This plate closes the underside of a drone's rear bay and ties two arm roots to two rails. All tubes are 40 mm square, with undersides at one level.

Datum: aircraft centreline x = 0, rotor centre y = 0, y aft. Every point is mirrored in x.

- 5 mm spring pins without play: rail (155, 245), (129, 222); root (112.2, 264.3)
- M4 bolts: root (124.1, 271.7), (100.4, 256.9); leg socket (155, 207), (129, 233)
- M3 screws: root (136.4, 293.5), (149.1, 273.2); canopy posts (57, 342.2), (170.7, 229.9); circuit board (44, 228), (44, 292)

Each root pulls outward in the plate's plane with up to 1.5 kN. The front edge must reach under a bulkhead at y 192 to 195, whose lower edge is 0.2 mm above the tubes' undersides. The canopy's inside limits the outline: (172, 186), (181, 257), (140, 321), (100, 343), (64, 349). Expect fertiliser mist. We build 400 aircraft a year, one plate in each.

The load is a pull in the plate's own plane, so a flat sheet without flanges will do. If one root pin took the whole 1.5 kN, it would press on a 1.5 mm edge with 1,500 / (5 × 1.5) = 200 MPa. That is about where 5052 sheet begins to yield, and the hole would soon have play. Aluminium 7075-T6 has more than twice that strength, so 1.5 mm is enough.

The outline and the 20 clearance holes are laser-cut: 4.5 mm for M4 and 3.4 mm for M3. The six pin holes are drilled to 5 mm on the frame's jig, because they must line up with the tubes and leave no play.

The edge stays about 2.5 to 5 mm inside the canopy, and the front edge at y 191 reaches under the bulkhead. A bead of sealant must close the 0.2 mm slit that is left between them. Anodising protects the alloy, which fertiliser would otherwise attack.

The part in CadQuery (millimetres):

```python
"""Rear lower deck."""

import math
import cadquery as cq

WHEELBASE = 1464
ARM_Z = 400
REAR_SWEEP = 32
REAR_REACH = 409  # end of the root tube to the rotor axis
LOWER_DECK = 1.5
RAIL_X = 142
REAR_ROOT_BOLTS = (-55, -83)
FRAME_PIN = 5
RAIL_PINS = ((13, 245), (-13, 222))
REAR_ROOT_PINS = (-69,)
ROOT_SCREWS, ROOT_SCREW_Y = (-8, -33), 12
POST = 12
REAR_DECK = [(169, 191, 3), (177, 256, 4), (138, 318, 6), (98, 340, 20), (60, 346.5, 20)]
CANOPY_WALL = 2
CANOPY_DRAFT = 2
CANOPY_RIM = 376
TAIL_SCREW_X = 57  # the power board passes between their posts
REAR_PLAN = [(64, 351), (101, 345), (142, 323), (183, 258), (174, 184)]
SKID_Y = 52
LEG_HALF = 168
SOCKET_BOLT = 13
BOARD_Y = 248
BOARD_HOLES = [(x, y) for x in (-44, 44) for y in (-20, 44)]
METRIC = {3: 3.4, 4: 4.5}  # clearance holes
Z = cq.Vector(0, 0, 1)
SIDES = (1, -1)


def tan(angle):
    return math.tan(math.radians(angle))


def polar(r, angle):
    return r * math.cos(math.radians(angle)), r * math.sin(math.radians(angle))


def both(half):
    """A whole outline from its +x half."""
    return list(half) + [(-p[0], *p[1:]) for p in half[::-1]]


def inset(corners, by):
    """An outline moved inward."""
    points = [cq.Vector(*p) for p in corners]
    hand = math.copysign(1, sum(a.cross(b).z for a, b in zip(points, points[1:] + points[:1])))
    moved = []
    for k, p in enumerate(points):
        a, b = (p - points[k - 1]).normalized(), (points[(k + 1) % len(points)] - p).normalized()
        moved.append(p + Z.cross(a + b) * (hand * by / (1 + a.dot(b))))
    return moved


def spot(place, u, v):
    return (place * cq.Location((u, v, 0))).toTuple()[0][:2]


arm_x, arm_y = polar(WHEELBASE / 2, 45)
reach_x, reach_y = polar(REAR_REACH, REAR_SWEEP)
root = cq.Location((arm_x - reach_x, arm_y - reach_y, 0), (0, 0, 1), REAR_SWEEP)


def canopy_fixings():
    """Where the screws meet the inside of a canopy; x points out through the wall."""
    plan = inset(both(REAR_PLAN), CANOPY_WALL + (ARM_Z - CANOPY_RIM) * tan(CANOPY_DRAFT))
    a, b = plan[4], plan[3]
    side, turn = a + (b - a) * 0.6, math.degrees(math.atan2((a - b).x, (b - a).y))
    return [
        cq.Location((TAIL_SCREW_X, plan[0].y, 0), (0, 0, 1), 90),
        cq.Location((side.x, side.y, 0), (0, 0, 1), turn),
    ]


t = LOWER_DECK
holes = [(x, BOARD_Y + y) for x, y in BOARD_HOLES]

socket_bolts = [(RAIL_X + k * SOCKET_BOLT, SKID_Y + LEG_HALF - k * SOCKET_BOLT) for k in SIDES]
m4 = both([spot(root, u, 0) for u in REAR_ROOT_BOLTS] + socket_bolts)
m3 = both(
    [spot(at, -POST / 2, 0) for at in canopy_fixings()]
    + [spot(root, ROOT_SCREWS[1], s * ROOT_SCREW_Y) for s in SIDES]
)
pins = both([(RAIL_X + x, y) for x, y in RAIL_PINS] + [spot(root, u, 0) for u in REAR_ROOT_PINS])

corners = both(REAR_DECK)
part = cq.Workplane("XY").polyline([p[:2] for p in corners]).close().extrude(t)
for x, y, r in corners:
    part = part.edges(cq.selectors.NearestToPointSelector((x, y, t / 2))).fillet(r)

for points, d in ((m4, METRIC[4]), (m3 + holes, METRIC[3]), (pins, FRAME_PIN)):
    part = part.faces(">Z").workplane(origin=(0, 0, t)).pushPoints(points).hole(d)

result = part
```
